- Roofs the last stretch of a feed channel for clinch nuts, and holds the end of their hose.
- Datum: channel floor z = 0; y runs back from the press's axis; x = 0 in the channel's middle.
- Nuts: 8.75 across and 2 thick, with a shank on top that makes them 2.97 high. They slide in a row, blown by air at 1.5 bar, and must not tip or climb.
- Track: 30 wide, from y = 22 to 70, top at z = 4.9. Its channel is 9 wide and open above; M3 threads at x ±12, y 43 and 57.
- Hose: 12 wide, lies in the track from y = 58 on, its top level with the track's. A ferrule on it, 16 wide and as high as the hose, sits in a pocket of the track from y = 60 to 66 and takes the pull, as long as it is kept down.
- Room: nothing above z = 18, where the sheet comes down.
- It must come off quickly to clear a jam. 40 a year.

The track's walls are 4.9 high and a nut only 2.97. A flat lid would leave nearly 2 mm over the nuts, so they could tip. The cap therefore has a tongue that reaches 1.6 down into the channel and leaves 3.3 mm. A nut has 0.33 of air, and one that climbed on another's body would need 5 mm, so it can't.

The tongue is 8.9 wide in the 9 mm channel and ends at y = 57.9, just before the hose. Behind it the flat underside lies on the hose and keeps it down.

The plate is 4 thick and covers the track's full 30 x 48 mm. Its top is at 8.9, and with M3 heads at 11.9, well under the sheet. Four screws free it.

Air lifts it with 0.15 MPa x 9 x 36 mm = 49 N, which is nothing for the screws. Wear matters more, so it is C45, milled from flat bar and chrome-plated.

The model, in CadQuery:

```python
"""Track cap. Its tongue is the channel's roof; behind that it keeps the hose down. Here z = 0 is the plate's underside, 4.9 above the channel's floor."""

import cadquery as cq

SIDES = (-1, 1)
CLEAR = {3: 3.4, 4: 4.5, 5: 5.5, 6: 6.6, 8: 9, 10: 11, 12: 13.5}  # ISO 273


def corners(x, y, centre=(0, 0)):
    return [(centre[0] + i * x, centre[1] + j * y) for i in SIDES for j in SIDES]


HEAD_W = 30
TENON_H = 12
NOSE_END = 22
CHANNEL = (9, 3.2)
TRACK_ROOF = 3.3
TRACK_END, TRACK_H, TRACK_CAP_T, HOSE_IN = 70, 16.9, 4, 14
CAP_SCREWS = corners(12, 7, (0, 50))

HOSE_START = TRACK_END - HOSE_IN + 2
TONGUE_H = TRACK_H - TENON_H - TRACK_ROOF

tongue = cq.Workplane("XY", origin=(0, NOSE_END, -TONGUE_H)).box(
    CHANNEL[0] - 0.1, HOSE_START - 0.1 - NOSE_END, TONGUE_H, centered=(True, False, False)
)

cap = (
    cq.Workplane("XY", origin=(0, NOSE_END, 0))
    .box(HEAD_W, TRACK_END - NOSE_END, TRACK_CAP_T, centered=(True, False, False))
    .union(tongue)
    .faces(">Z")
    .workplane(origin=(0, 0, TRACK_CAP_T))
    .pushPoints(CAP_SCREWS)
    .hole(CLEAR[3], TRACK_CAP_T)
)

result = cap
```
